Two hydraulic cylinders raise a 5 t scissor lift, and both push off this crossbeam between the lift's outer arms. Measure along the beam from its middle.

- Arms: 40 mm plates, inner faces at ±475; the beam joins them into one frame.
- Each cylinder sits at ±350 between two 20 mm lugs, at 305 to 325 and 375 to 395, which are hollowed to sit against the beam's side, joined for good.
- Each cylinder pushes with up to 90 kN at the relief valve's setting, along a line 103 mm from the beam's axis.
- With the deck down, its underside is 52 mm above that axis.
- 20 a year; indoor use, painted with the frame.

Each cylinder bends the beam and twists it at once. With 90 kN acting 125 mm from the arm, the bending is 11.3 kN m between the cylinders; the 103 mm offset adds 9.3 kN m of twist out to the arm.

A 90 mm solid round bar of S355 sees 157 MPa in bending and 65 in shear, 193 combined. A 70 mm bar would reach 334 MPa in bending alone, past the 325 at which S355 of that thickness yields. Ninety also passes under the lowered deck with 7 mm to spare. Being round, it lets the hollowed lugs be turned to their angle before welding.

All the twist leaves through the two end seams, so a surface fillet won't do. The bar is faced to 950 and both ends are bevelled 18 x 45° on the lathe, which leaves a 54 mm face to set against the arm and a deep groove round it to fill.

The part in CadQuery (millimetres):

```python
"""Cylinder beam. z runs along it from one end; the brief's middle is z = 475."""

import cadquery as cq

OUTER_X = 475
BEAM_D = 90
WELD_BEVEL = 18  # at 45 degrees, on both ends

result = (
    cq.Workplane("XY")
    .circle(BEAM_D / 2)
    .extrude(2 * OUTER_X)
    .faces("<Z or >Z")
    .edges()
    .chamfer(WELD_BEVEL)
)
```
